The rear leg of a wheeled therapy frame is a box tube 20 mm high with 2 mm walls, plugged into a rail whose inside is 21 mm high. One upright M6 bolt holds them together and may clamp with 8 kN, which would crush the hollow leg, so a piece is needed that takes this force inside it. The leg's holes can be drilled to suit, between side walls 31 mm apart. Yearly need is 600, for indoor use.

The bolt's force needs a stiff column from one rail wall to the other. I use a plain tube round the bolt, sawn from 10 × 1.5 stock in S355, tumbled to take off the burrs and zinc plated.

Its 7 mm bore passes the M6 bolt freely. The ring has π/4 × (10² − 7²) = 40 mm² of steel, so 8 kN gives 200 MPa, well below the 355 MPa yield.

The length is 20 mm, the same as the leg's height. The sleeve passes through both leg walls and ends flush with them, so it doesn't catch when the leg slides into the rail. Tightening the bolt draws in the rail walls by the 1 mm of play, until they bear on the sleeve's ends.

CAD program (CadQuery, mm):

```python
"""Leg sleeve."""

import cadquery as cq

LEG_TUBE_H = 20
CRUSH_TUBE = {6: (10, 1.5), 8: (12, 1.5)}  # diameter and wall of the sleeve round a bolt that goes through a tube


def make_ring(d, bore, h):
    return cq.Workplane("XY").circle(d / 2).circle(bore / 2).extrude(h)


bolt = 6
length = LEG_TUBE_H

d, wall = CRUSH_TUBE[bolt]

result = make_ring(d, d - 2 * wall, length)
```
